Design the bezel that holds the cover glass in front of a pet robot's camera, 50,000 a year. It enters a level hole in the front housing, 18.5 mm across at the face and narrowing inward at 0.6° a side, while the face and the camera both lean back 11.5°. The face also curves from side to side, and falls back about 0.3 mm at the hole's left and right edges. The glass is 13.6 mm across and 0.7 mm thick, the camera sees 135° through it, and the 12 mm lens barrel ends 0.3 mm behind it, and the 14 mm holder round the barrel ends 2 mm behind it; noses and paws will touch the front.

The difficulty is a level outside with a leaning inside. The outside is a plain taper of 0.6° that follows the hole, with about 0.03 mm of gap a side for glue. The front is cut flat at 11.5°, so it lies flush with the face at the top and bottom, and stands about 0.3 mm proud at the sides, where the face curves away.

The glass sits on a ledge 0.6 mm wide and is sunk 0.5 mm, out of reach of a scrape across the face. In front of it the bore opens as a shallow funnel of about 70° from the lens axis, outside the camera's 67.5°.

The ring is moulded in ABS, which glues well. Both halves of the tool pull level, so a straight leaning bore would lock in it. The bore therefore flares both ways from the glass seat at 12.5°, which is the lean plus 1° of draft. A 0.4 mm chamfer at the back leads the ring into its hole.

As drawn, the ring ends 2 mm behind the glass seat, just where the 14 mm lens holder ends. The two touch with no gap, so any tolerance holds the ring proud or presses on the camera. Before it is made, the ring must be shortened to end 1.5 mm behind the seat, which leaves 0.5 mm.

CAD program (CadQuery, mm):

```python
"""Lens ring. It enters the front housing level. Its bore leans with the camera and flares both ways from the glass's seat; the shallow funnel lies outside the camera's view. z points forward and y up; the origin lies 26.8 mm behind the face, level with the middle of the hole."""

import math
import cadquery as cq

LENS_RING_D = 18.5
LENS_GLASS_D = 13.6
LENS_FACE_X = -45.3
LENS_LEAN = 11.5
GLASS_T, GLASS_SUNK = 0.7, 0.5
HEAD_BOARD_X = -18.5


def slope(angle):
    return math.tan(math.radians(angle))


def turned(points):
    """A profile in radius and height, revolved about an upright axis."""
    return (
        cq.Workplane("XZ")
        .polyline([(-r, z) for r, z in points])
        .close()
        .revolve(360, (0, 0, 0), (0, 1, 0))
    )


def peg(root, tip, d, draft):
    """A round pin, or the hole that one leaves: d across at its tip and wider at its root."""
    root_r = d / 2 + abs(tip - root) * slope(draft)
    return turned([(0, tip), (d / 2, tip), (root_r, root), (0, root)])


LENS_FRONT = HEAD_BOARD_X - LENS_FACE_X  # the housing's face, ahead of the origin
GLASS_Z = -GLASS_SUNK - GLASS_T

outer, seat, back, flare = LENS_RING_D / 2, LENS_GLASS_D / 2 + 0.05, GLASS_Z - 2, slope(LENS_LEAN + 1)

# camera and glass lean with the face, and are drawn from it
leaning = (
    turned([
        (6.25 + 2 * flare, back),
        (2 * outer, back),
        (2 * outer, 0),
        (seat + 1.5, 0),
        (seat + GLASS_T * flare, -GLASS_SUNK),
        (seat, GLASS_Z),
        (6.25, GLASS_Z),
    ])
    .rotate((0, 0, 0), (1, 0, 0), -LENS_LEAN)
    .translate((0, 0, LENS_FRONT))
)

result = (
    peg(LENS_FRONT + 3, LENS_FRONT - 6, 2 * outer - 0.15, 0.6)
    .intersect(leaning)
    .faces("%PLANE").faces("<Z")
    .edges("not %CIRCLE")  # the back's outer rim; the bore's is round
    .chamfer(0.4)
)
```
